- Closes the toothed cam of a rope ascender, so that the teeth always touch the rope.
- Datum: the cam's axle; angles run counterclockwise from the right.
- It sits round an 8.8 mm sleeve, in a fork of the cam 7 mm wide.
- On the cam it pushes against the fork's floor, a flat 6.9 mm from the axle and square to 175°.
- On the fixed frame it rests against a flat 9.5 mm from the axle, square to 26.5° and reaching 18 mm down from that line. It is the inside of the frame's ear, 15 mm wide and centred on the fork, with R6 corners that leave only the middle 3 mm flat.
- The cam opens counterclockwise: 17° on the thinnest rope, 78° when parked, 87° at its stop. Those angles are from shut.
- Torque: at least 45 N mm at 17°, and no more than 130 N mm when parked, so that a thumb can open it.
- Parked for hours, it must not take a set.
- Mud and salt water. 30,000 a year.

A torsion coil round the sleeve needs no room of its own. I choose 1 mm wire of 301 spring stainless on a mean diameter of 11.5 mm, which keeps the coil just clear of the fork's floor. Its 5.4 turns are 6.5 mm long and fit the 7 mm fork.

The rate is about 0.82 N mm per degree, counting the bend of the legs. With 45° of preload, that makes 51 N mm on the thinnest rope and 101 N mm parked. The parked stress is then 1,100 MPa, about 60% of the wire's strength, so it should keep its force. Stress relief after coiling helps.

It is wound left-handed and tightens as the cam opens. The bore starts at 10.5 mm and closes to 10 mm at the cam's stop, so it never grips the sleeve. The coil does lean on it, because cam and frame don't push in line. Both legs are straight and just end against their walls, 9.5 mm long on the cam and 16 mm on the frame, so neither wall needs a hole or a hook. The frame's leg lies 2.8 mm from the ear's middle, so it rests on the start of an R6 corner, 0.15 mm short of the flat. That only nudges it towards the other turns.

The model, in FreeCAD:

```python
"""Cam spring as fitted with the cam shut: already wound up 45° from the free shape to which it is coiled."""

import FreeCAD as App
import Part
from FreeCAD import Vector
from math import cos, radians, sin


def polar(length, angle):
    return Vector(length * cos(radians(angle)), length * sin(radians(angle)), 0)


EAR_ANGLE = 26.5
EAR_WALL = 9.5
FORK_FLOOR = 6.9
FORK_ANGLE = 175
WIRE = 1
WIND_R = 5.75
WIND_PITCH = 1.03
WIND_TURNS = 5
CAM_LEG_AT, EAR_LEG_AT, LEG_WALL = 171, 38, EAR_WALL - 0.2  # where the legs leave the coil; the ear's corner begins under its leg
WIND = 360 * WIND_TURNS + CAM_LEG_AT - EAR_LEG_AT
WIND_H = WIND_PITCH * WIND / 360
CAM_LEG, EAR_LEG = ((wall - (WIND_R + WIRE / 2) * cos(radians(angle))) / sin(radians(angle))
                    for wall, angle in ((FORK_FLOOR, FORK_ANGLE - CAM_LEG_AT), (LEG_WALL, EAR_LEG_AT - EAR_ANGLE)))
CAM_LEG_TIP = polar(WIND_R, CAM_LEG_AT) + polar(CAM_LEG, CAM_LEG_AT + 90) - Vector(0, 0, WIND_H / 2)
EAR_LEG_TIP = polar(WIND_R, EAR_LEG_AT) + polar(EAR_LEG, EAR_LEG_AT - 90) + Vector(0, 0, WIND_H / 2)

coil = Part.Wire(Part.makeHelix(WIND_PITCH, WIND_H, WIND_R, 0, True))
coil.Placement = App.Placement(Vector(0, 0, -WIND_H / 2), App.Rotation(Vector(0, 0, 1), CAM_LEG_AT))
path = coil.Edges[0]
start = path.valueAt(path.FirstParameter)
tangent = path.tangentAt(path.FirstParameter)
profile = Part.Wire(Part.makeCircle(WIRE / 2, start, tangent))
spring = coil.makePipeShell([profile], True, True)
for side, tip in ((min, CAM_LEG_TIP), (max, EAR_LEG_TIP)):
    end = side(spring.Faces, key=lambda face: face.CenterOfMass.z)
    leg = end.extrude(tip - end.CenterOfMass)
    spring = spring.fuse(leg)

result = spring
Part.show(result)
```
